Top closure of a drone's battery pack, by which a docking robot lifts the pack.

- Datum: the middle of the case's rim. The case measures 56.4 × 125.6 mm outside and 54.2 × 123.4 mm inside.
- Each end wall has two 2.4 mm holes, 8 mm either side of the middle and 3 mm below the rim, for thread-forming screws of 2.2 × 6.5 mm. Their heads stand out by 1.8 mm and need cover from above.
- A foam pad on the cells ends 7 mm below the rim. It should be pressed by 1 mm.
- Foam tape, 3 × 1.5 mm, seals the lid inside the rim.
- The pack drops through a mouth of 57.2 × 130.2 mm.
- The robot's finger is 45 mm wide and 6 mm thick. It lifts 1.45 kg, with jerks up to 45 N.
- Rain; 400 a year.

The lid is a seal, a clamp for the cells and a lifting handle at once. Printing it in PA12 makes all three in one piece.

The plate is 1.2 mm thick and 129.4 mm long, so it covers the screw heads at both ends and still passes the mouth. A lip 8 mm deep stands 1.15 mm inside the case, which squeezes the 1.5 mm tape. Two ribs of the same depth press the pad by 1 mm. Four bosses take the screws from the ends, so the load acts across the screws and doesn't pull them out.

The handle is 6 mm thick and rises 15 mm above the rim, 13.8 mm above the plate, with an eye of 56 × 8 mm for the finger. Its top bar is 4.5 mm high: 45 N × 56 mm / 8 / 20 mm³ gives about 16 MPa. The lid is printed with the handle in the plane of the layers, so that lifting doesn't pull them apart.

The model, in FreeCAD:

```python
"""Pack lid."""

import FreeCAD as App
import Part
from FreeCAD import Vector

PACK_W = 56.4
PACK_L = 125.6
PACK_H = 145
PACK_R = 3
PACK_WALL = 1.1
PACK_LID_L, PACK_LID_T = PACK_L + 3.8, 1.2  # it overhangs the heads of its screws
CELL_STACK = (44.4, 120, 116)
CELLS_Z = 18
SIDES = (-1, 1)


def block(width, length, z0, z1, r=0, middle=(0, 0)):
    """An upright block about middle, with its upright edges rounded by r."""
    x, y = middle
    box = Part.makeBox(width, length, z1 - z0, Vector(x - width / 2, y - length / 2, z0))
    if r:
        upright = [e for e in box.Edges if abs(e.CenterOfMass.z - (z0 + z1) / 2) < 1e-6]
        box = box.makeFillet(r, upright)
    return box


LAP = 3  # width of the foam tape, which lies round the lip's lower edge, under the bosses
PACK_ROOM = (PACK_W - 2 * PACK_WALL, PACK_L - 2 * PACK_WALL)
PAD_Z, PAD_T = CELLS_Z + CELL_STACK[2], 4
LID_LIP, LIP_GAP, LIP_WALL = PACK_H - PAD_Z - PAD_T + 1, 1.15, 0.9  # its ribs press the pad by 1
LID_SCREWS = [(Vector(t * 8, s * PACK_L / 2, -3), Vector(0, -s, 0)) for s in SIDES for t in SIDES]  # from the case's rim


def lip_ring(outer, inner):
    """A band between two distances from the inside of the case's rim."""
    def outline(inset):
        width, length = [size - 2 * inset for size in PACK_ROOM]
        return block(width, length, -LID_LIP, 0, max(PACK_R - PACK_WALL - inset, 0))

    return outline(outer).cut(outline(inner))


def make_handle():
    x, thickness = -3, Vector(6, 0, 0)
    points = [Vector(x, y, z) for y, z in [(-42, 1), (42, 1), (30, 15), (-30, 15), (-42, 1)]]
    handle = Part.Face(Part.makePolygon(points)).extrude(thickness)
    corners = [e for e in handle.Edges if e.CenterOfMass.z > 14.9 and abs(e.CenterOfMass.y) > 29]
    handle = handle.makeFillet(8, corners)

    length, width, z = 56, 8, 6.5
    r = width / 2
    y = length / 2 - r
    slot = Part.Wire([
        Part.LineSegment(Vector(x, -y, z - r), Vector(x, y, z - r)).toShape(),
        Part.Arc(Vector(x, y, z - r), Vector(x, y + r, z), Vector(x, y, z + r)).toShape(),
        Part.LineSegment(Vector(x, y, z + r), Vector(x, -y, z + r)).toShape(),
        Part.Arc(Vector(x, -y, z + r), Vector(x, -y - r, z), Vector(x, -y, z - r)).toShape(),
    ])
    return handle.cut(Part.Face(slot).extrude(thickness))


def make_pack_lid():
    """With the handle that the dock grips; z = 0 is the case's rim. Four screws carry the pack."""
    lid = block(PACK_W, PACK_LID_L, 0, PACK_LID_T, PACK_R)
    lid = lid.makeChamfer(0.5, [e for e in lid.Edges if e.CenterOfMass.z > PACK_LID_T - 0.01])

    # the lip, and ribs on the pad
    parts = [lip_ring(LIP_GAP, LIP_GAP + LIP_WALL)]
    for s in SIDES:
        parts.append(block(1.2, PACK_ROOM[1] - 2 * LIP_GAP - LIP_WALL, -LID_LIP, 0, middle=(s * 8, 0)))

    # bosses for the screws
    for s in SIDES:
        for t in SIDES:
            parts.append(block(5.5, 7, LAP - LID_LIP, 0, middle=(t * 8, s * (PACK_ROOM[1] - 7.3) / 2)))

    parts.append(make_handle())
    lid = lid.multiFuse(parts).removeSplitter()
    for point, way in LID_SCREWS:
        lid = lid.cut(Part.makeCylinder(1.7 / 2, 7.5, point, way))
    return lid


result = make_pack_lid()
Part.show(result)
```
